Design the small gear that takes a pool robot's drive from the motor shaft to the wheel. Depths are from the machine's centre plane.

The wheel has an internal gear: 60 teeth, module 2, 20°, from depth 149 to 157, where its web begins. Its teeth are shortened to clear the small gear's flanks: their tips lie 58.4 mm from the wheel's axis. The shaft lies 43 mm from the wheel's axis.

The stainless shaft is 7 mm across from depth 143.8 to 155.7. A 3 mm cross pin, 18 mm long, passes through it at 146.4. A groove at 153.8 takes a 0.8 mm circlip whose eyes reach 6.6 mm from the axis. The shaft's plain bearing ends at depth 143.7; nothing that turns may rub on it.

Torque is 0.8 N m in normal work and 1.7 N m at the current limit, both ways, at about 80 rpm. It runs in pool water with silt and gets no grease. It must come off with hand tools from the wheel's side. Annual need: 40,000.

43 mm between centres at module 2 gives 17 teeth, a reduction of 3.53. Acetal runs wet without grease and moulds to shape, teeth included.

The teeth are 8 mm wide and share 7 mm with the ring. At 1.7 N m they carry 1.7 / 0.017 = 100 N, about 24 MPa at the root.

A plastic bore would slip or creep on a round shaft, so the cross pin drives. It lies in a pocket across the hub on the back. The pocket's ends are closed, so the pin can't work its way out. At the limit each half of the pin pushes with about 136 N over 5.5 × 3 mm, or 8 MPa.

The hub ends at depth 144.6, 0.9 mm short of the bearing, which leaves room for the remains of the gate. On the outside a recess takes the circlip and its pliers, and a ring-shaped hollow between hub and teeth keeps the walls even.

CAD program (FreeCAD, mm):

```python
"""Pinion. A pocket on its back takes the shaft's cross pin and shuts it in."""

import math
import FreeCAD as App
import Part
from FreeCAD import Vector

DRAFT = 0.75  # degrees, on hidden walls
MODULE = 2
PINION_TEETH = 17
GEAR_X = 148
GEAR_WIDTH = 8
PINION_SEAT_D = 7
Z = Vector(0, 0, 1)


def tan(degrees):
    return math.tan(math.radians(degrees))


def polar(r, degrees):
    return Vector(r * math.cos(math.radians(degrees)), r * math.sin(math.radians(degrees)), 0)


def rounded(at, length, width, r):
    """A level rectangle with round corners, centred on a point."""
    a, b = length / 2 - r, width / 2 - r
    corners = [at + Vector(s * a, u * b, 0) for s, u in ((1, 1), (-1, 1), (-1, -1), (1, -1))]
    if r <= 0:
        return Part.makePolygon(corners + corners[:1])
    arcs = [[corner + polar(r, 90 * k + t) for t in (0, 45, 90)] for k, corner in enumerate(corners)]
    edges = []
    for k, arc in enumerate(arcs):
        edges.append(Part.Arc(*arc).toShape())
        edges.append(Part.makeLine(arc[2], arcs[(k + 1) % 4][0]))
    return Part.Wire(edges)


def pad(at, way, length, width, depth, r=0, draft=DRAFT):
    """A drafted block or pocket that narrows from its root along way, up or down."""
    lean = depth * tan(draft)
    root = rounded(at, length, width, r)
    end = rounded(at + way * depth, length - 2 * lean, width - 2 * lean, r and max(r - lean, 0.2))
    return Part.makeLoft([root, end], True, True)


def boss(at, way, d, depth, draft=DRAFT):
    """A drafted round boss or pocket that narrows from its root along way."""
    return Part.makeCone(d / 2, d / 2 - depth * tan(draft), depth, at, way)


def bore(at, way, d, depth):
    return Part.makeCylinder(d / 2, depth, at, way)


def gear_outline(teeth, tip, root, backlash):
    """Involute teeth of 20 degrees; one tooth lies on +x."""
    pitch = MODULE * teeth / 2
    base = pitch * math.cos(math.radians(20))
    involute = lambda r: math.degrees(math.sqrt(r * r - base * base) / base - math.acos(base / r))
    half = lambda r: math.degrees((math.pi * MODULE / 2 - backlash) / 2 / pitch) + involute(pitch) - involute(max(r, base))
    foot, step, edges = max(root, base), 360 / teeth, []
    radii = (foot, (foot + tip) / 2, tip)
    for k in range(teeth):
        up, down = ([polar(r, k * step + s * half(r)) for r in radii] for s in (-1, 1))
        start, end, following = (polar(root, k * step + a) for a in (-half(root), half(root), step - half(root)))
        if root < base:
            edges.append(Part.makeLine(start, up[0]))
        edges += [Part.Arc(*up).toShape(), Part.makeLine(up[2], down[2]), Part.Arc(*down[::-1]).toShape()]
        if root < base:
            edges.append(Part.makeLine(down[0], end))
        edges.append(Part.makeLine(end, following))
    return Part.Face(Part.Wire(edges))


def pinion_blank(hub_r):
    """The gear with its outer face cored."""
    pitch = MODULE * PINION_TEETH / 2
    profile = gear_outline(PINION_TEETH, pitch + MODULE, pitch - 1.25 * MODULE, 0.2)
    gear = profile.translated(Z * GEAR_X).extrude(Z * GEAR_WIDTH)
    floor, depth = Z * (GEAR_X + 2.8), GEAR_WIDTH - 2.8
    core = Part.makeCone(pitch - 5.4, pitch - 5.2, depth, floor)
    hub = Part.makeCone(hub_r + 0.15, hub_r, depth, floor)
    return gear.cut(core.cut(hub))


CLIP_X = GEAR_X + GEAR_WIDTH - 2.2
CROSS_PIN = 18
PINION_HUB_X = GEAR_X - 3.4

back = Vector(0, 0, GEAR_X)
pinion = pinion_blank(7)
pinion = pinion.multiFuse([
    boss(back, -Z, 12.6, GEAR_X - PINION_HUB_X),
    pad(back, -Z, CROSS_PIN + 5.6, 8.4, GEAR_X - PINION_HUB_X, 2),
]).removeSplitter()
pinion = pinion.cut(pad(back, -Z, CROSS_PIN + 0.4, 3.2, 5, 0, -0.55))
for tool in (
    bore(Vector(0, 0, CLIP_X - 0.2), Z, 18, 3),
    bore(back, Z, PINION_SEAT_D + 0.12, GEAR_WIDTH),
    boss(back, -Z, PINION_SEAT_D + 0.12, 5, -2),
):
    pinion = pinion.cut(tool)

result = pinion.removeSplitter()
Part.show(result)
```
